- The hub carries an encoder's disc and magnet on the rear end of a motor shaft, and holds the rear bearing's inner ring against its shoulder.
- Datum: the bearing's rear face, z to the rear.
- Bearing: 10 mm bore; its inner ring is 15 mm across.
- Shaft: 9.98 mm, ends at z = 2.5, with an M3 thread on its axis and a 1.5 mm spring pin 3.3 mm off it, which stands out to z = 3.8.
- Screw: M3, head 5.7 x 1.65 mm; it may pull with 1000 N.
- Code disc: glass, 25 mm outside, 14.3 mm bore, 1 mm thick, rear face at z = 5.8; it is shifted to run true before its glue cures.
- Ring magnet: 12 x 6 x 2 mm, rear face at z = 6.8.
- Opening round the hub up to z = 2.5: 22.5 mm.
- 6500 rpm; about 80 °C.
- Yearly need: 60,000.

The disc's seat has to run square to the bore, so I turn the hub from 6061-T6 bar, which is light and doesn't disturb the magnet's field.

Its nose is 13 mm across and bears on the inner ring only. The bore is 2.8 mm deep, 0.3 mm more than the shaft enters, so the screw's pull goes into the bearing. The floor left under the screw is 2 mm thick. Taken as a cantilever from the head's edge to the bore, 1000 N bends it to about 200 MPa at the pin's hole, against a yield near 275.

An 18 mm flange carries the disc at z = 4.8. The pilot is 14 mm, which gives the disc 0.15 mm each way for centring. Inside the pilot a 12.2 mm pocket holds the magnet, with 0.1 mm for glue, and the screw's head sits in the magnet's bore. A 1.6 mm hole fits over the spring pin and sets the angle.

The model, in build123d:

```python
"""Encoder hub. Its nose, at z = 0, clamps the rear bearing's inner ring."""

from build123d import *

CLEARANCE = {1.6: 1.8, 2: 2.2, 2.5: 2.9, 3: 3.4}
EDGE_BREAK = 0.3
HUB_PIN_D = 1.5
HUB_PIN_R = 3.3
HUB_PIN_PLAY = 0.1
REAR_BEARING = (10, 26, 8)
HUB_NOSE_D = 13
HUB_BORE_L = 2.8
HUB_SEAT = 4.8
HUB_FLANGE_D = 18
HUB_FLANGE_T = 1.5
HUB_PILOT_D = 14
GLUE_GAP = 0.1
RING_MAGNET_OD = 12
RING_MAGNET_T = 2


def half_section(points, rounds=()):
    """A face to revolve about Z, from (radius, z) corners; rounds: (corner's number, radius)."""
    with BuildSketch(Plane.XZ) as section:
        with BuildLine():
            Polyline(*points, close=True)
        make_face()
        for k, radius in rounds:
            fillet(section.vertices().sort_by_distance((*points[k], 0))[0], radius)
    return section.sketch


bore, nose, flange, pilot, c = REAR_BEARING[0] / 2, HUB_NOSE_D / 2, HUB_FLANGE_D / 2, HUB_PILOT_D / 2, EDGE_BREAK
pocket, hole, top = RING_MAGNET_OD / 2 + GLUE_GAP, CLEARANCE[3] / 2, HUB_SEAT + RING_MAGNET_T
with BuildPart() as hub:
    revolve(half_section([(bore + c, 0), (nose, 0), (nose, HUB_SEAT - HUB_FLANGE_T), (flange, HUB_SEAT - HUB_FLANGE_T), (flange, HUB_SEAT), (pilot, HUB_SEAT), (pilot, top - c),
                          (pilot - c, top), (pocket, top), (pocket, HUB_SEAT), (hole, HUB_SEAT), (hole, HUB_BORE_L), (bore, HUB_BORE_L), (bore, c)]), Axis.Z)
    with Locations((-HUB_PIN_R, 0)):
        Hole((HUB_PIN_D + HUB_PIN_PLAY) / 2)

result = hub.part
```
